A gearmotor turns a track sprocket through this coupling, with up to 3.4 N m in either direction. The motor's 6 mm shaft has a flat 2.5 mm from its axis, 12 mm long from a shoulder to the shaft's end; the sprocket's aluminium hub has a hexagon socket, 11.15 mm across flats, whose mouth lies 6.8 mm from that shoulder. The hub has its own bearing at the far end and may sit 0.5 mm off the motor's axis, so it must be free to slide and to tilt by 1.5 degrees, and must pull off without tools. Splashes and grit reach the joint. Make 600 a year.

Hexagon bar already has the outer shape, so the piece is sawn from 11 mm bar, faced to 12 mm and broached with a D bore that stands on the shaft's shoulder. It reaches about 5 mm into the socket. The 0.15 mm of play over that length allows a tilt of about 1.7 degrees.

The shaft's flat is the hard-worked place. At 3.4 N m, the half that bears, less the set screw's hole, sees about 210 MPa on average, and the load reverses with each change of direction, so I choose steel; 303 stainless cuts well and stands the wet. In the socket, six flanks share the torque at about 20 MPa if they bear evenly, which aluminium takes.

An M4 set screw on the flat only keeps the piece on the shaft. It sits 3.5 mm from the shoulder, outside the socket's mouth, so it may stand proud. The corners are chamfered at both ends to find the socket.

The part in FreeCAD (millimetres):

```python
"""Hex driver. Its broached D bore stands on the shoulder of the shaft's flat."""

import math
import FreeCAD as App
import Part
from FreeCAD import Vector

EDGE = 0.3  # lead-in on turned pieces
DRIVER_FLATS = 11
SET_SCREW, SET_SCREW_AT = (4, 4), 3.5  # from the flat's shoulder; it only keeps the hexagon on
SHAFT_D = 6
SHAFT_FLAT = 2.5
FLAT_LENGTH = 12


def hexagon(flats, length):
    """A hexagon bar on z = 0 with turned ends, its flats across y."""
    corner = flats / 2 / math.cos(math.radians(30))
    bar = Part.makeCylinder(corner + 0.1, length)
    rims = [e for e in bar.Edges if isinstance(e.Curve, Part.Circle)]
    bar = bar.makeChamfer(corner + 0.1 - flats / 2 + EDGE, rims)
    points = [
        Vector(corner * math.cos(math.radians(a)), corner * math.sin(math.radians(a)), 0)
        for a in range(0, 360, 60)
    ]
    profile = Part.Face(Part.makePolygon(points + points[:1]))
    return bar.common(profile.extrude(Vector(0, 0, length)))


driver = hexagon(DRIVER_FLATS, FLAT_LENGTH)

half_flat = math.sqrt((SHAFT_D / 2) ** 2 - SHAFT_FLAT ** 2)
right = Vector(half_flat, SHAFT_FLAT, 0)
left = Vector(-half_flat, SHAFT_FLAT, 0)
arc = Part.Arc(left, Vector(0, -SHAFT_D / 2, 0), right).toShape()
flat = Part.LineSegment(right, left).toShape()
bore = Part.Face(Part.Wire([arc, flat])).extrude(Vector(0, 0, FLAT_LENGTH))
driver = driver.cut(bore)

screw_hole = Part.makeCylinder(
    SET_SCREW[0] / 2, DRIVER_FLATS, Vector(0, 0, SET_SCREW_AT), Vector(0, 1, 0)
)
driver = driver.cut(screw_hole)

result = driver
Part.show(result)
```
